The backpack of a powered exoskeleton has a closed electronics bay. This part is its floor. Datum: the floor's underside, midway between the side plates and midway between back plate and cover; y points to the back plate.

- Side plates: inner faces 304 mm apart. Two M4 screws enter through each from outside, at y = ±30, 13 mm up.
- Back plate and cover: inner faces at y = 73 and y = -73.
- Power board: four M3 points at x = ±70, y = 16 and -40, its underside 8 mm above the datum.
- Contactor, 110 g: two M4 screws at x = -3 and 47, y = 52.
- Leads with their plugs pass at x = ±100, y = 47, where split grommets for 53 x 11 mm slots follow.
- Air inlet for a fan with 1,350 mm² of free area; no finger may enter.
- No spanner reaches the inside.
- 12 a year, dry use.

The floor carries little weight but needs many holes and three upturned edges, so it is one piece of 2 mm 5052-H32, laser cut, bent three times and powder coated.

The side flanges are 22 mm high and 100 mm long, enough for the two screws. The front lip is 240 mm long, lies against the cover and stiffens the free edge. All three end short of the corners, so no corner has to be notched or joined. The rear edge stops 1 mm before the back plate, which absorbs bending error.

Every fixing is pressed in, because no spanner fits: M4 nuts in 5.4 mm holes for side plates and contactor, and M3 standoffs in 4.2 mm holes for the board.

The lead slots are cut to the grommets' 53 x 11 mm, and plugs pass before the grommets go in. Twelve inlet slots of 60 x 4 mm give 2,840 mm², twice the fan's free area, and 4 mm keeps fingers out.

The part in CadQuery (millimetres):

```python
"""Lower deck."""

import math
import cadquery as cq

CLINCH_HOLE = {3: 4.2, 4: 5.4, 5: 6.4}
PACK_W = 310
PACK_D = 150
SHEET_T, SIDE_T = 2, 3
INNER_W = PACK_W - 2 * SIDE_T
CORNER = 2 * SHEET_T  # outside radius of a bend
FLANGE, FLANGE_HOLE = 22, 13
DECK_SCREW_PITCH, DECK_FLANGE_L = 60, 100
DECK_GAP = 1
LIP_L = 240
DUCT_X = 100
DUCT_D = 28
DUCT_HOLE = 11
DUCT_STRAIGHT = 42
VENT_W, VENT_PITCH = 4, 8
POWER_PITCH = (140, 56)
POWER_D = 87
CONTACTOR_AT = (22, 52)
CONTACTOR_PITCH = 50


def grid(pitch, at=(0, 0)):
    """The four corners of a hole pattern."""
    return [(at[0] + i * pitch[0] / 2, at[1] + j * pitch[1] / 2) for i in (-1, 1) for j in (-1, 1)]


def flange_section(corner, inward, up, height):
    """A right-angled bend and its flange, from the sharp outer corner."""
    normal = cq.Vector(*inward).cross(cq.Vector(*up))
    outer = CORNER - CORNER * math.sqrt(0.5)
    inner = CORNER - (CORNER - SHEET_T) * math.sqrt(0.5)
    return (
        cq.Workplane(cq.Plane(origin=corner, xDir=inward, normal=normal))
        .moveTo(0, CORNER)
        .threePointArc((outer, outer), (CORNER, 0))
        .lineTo(CORNER, SHEET_T)
        .threePointArc((inner, inner), (SHEET_T, CORNER))
        .lineTo(SHEET_T, height)
        .lineTo(0, height)
        .close()
    )


def holes(diameter, points, plane="XY"):
    """A sketch of equal round holes."""
    return cq.Workplane(plane).pushPoints(points).circle(diameter / 2)


DECK_EDGE = PACK_D / 2 - SHEET_T
DUCTS = [(side * DUCT_X, PACK_D / 2 - DUCT_D) for side in (-1, 1)]
POWER_POSTS = grid(POWER_PITCH, (0, PACK_D / 2 - POWER_D))
CONTACTOR_SCREWS = [(side * CONTACTOR_PITCH / 2, 0) for side in (-1, 1)]


def deck():
    """A tray between the side plates, flanged to them and to the cover."""
    tray = (
        cq.Workplane("XY")
        .center(0, (CORNER - DECK_GAP) / 2)
        .rect(INNER_W - 2 * CORNER, 2 * DECK_EDGE - CORNER - DECK_GAP)
        .extrude(SHEET_T)
    )
    for side in (-1, 1):
        section = flange_section((side * INNER_W / 2, 0, 0), (-side, 0, 0), (0, 0, 1), FLANGE)
        tray = tray.union(section.extrude(DECK_FLANGE_L / 2, both=True))
    section = flange_section((0, -DECK_EDGE, 0), (0, 1, 0), (0, 0, 1), FLANGE)
    tray = tray.union(section.extrude(LIP_L / 2, both=True))
    screws = [(side * DECK_SCREW_PITCH / 2, FLANGE_HOLE) for side in (-1, 1)]
    return tray.cut(holes(CLINCH_HOLE[4], screws, "YZ").extrude(PACK_W, both=True))


def make_lower_deck():
    contactor = [(CONTACTOR_AT[0] + x, CONTACTOR_AT[1]) for x, _ in CONTACTOR_SCREWS]
    tray = (
        deck()
        .cut(cq.Workplane("XY").pushPoints(DUCTS).slot2D(DUCT_STRAIGHT + DUCT_HOLE, DUCT_HOLE).extrude(SHEET_T))
        .cut(holes(CLINCH_HOLE[3], POWER_POSTS).extrude(SHEET_T))
        .cut(holes(CLINCH_HOLE[4], contactor).extrude(SHEET_T))
    )
    for side in (-1, 1):  # air inlet
        tray = tray.cut(
            cq.Workplane("XY", origin=(side * (DUCT_X + 10), -20, 0))
            .rarray(VENT_PITCH, 1, 6, 1)
            .slot2D(60, VENT_W, 90)
            .extrude(SHEET_T)
        )
    return tray


result = make_lower_deck()
```
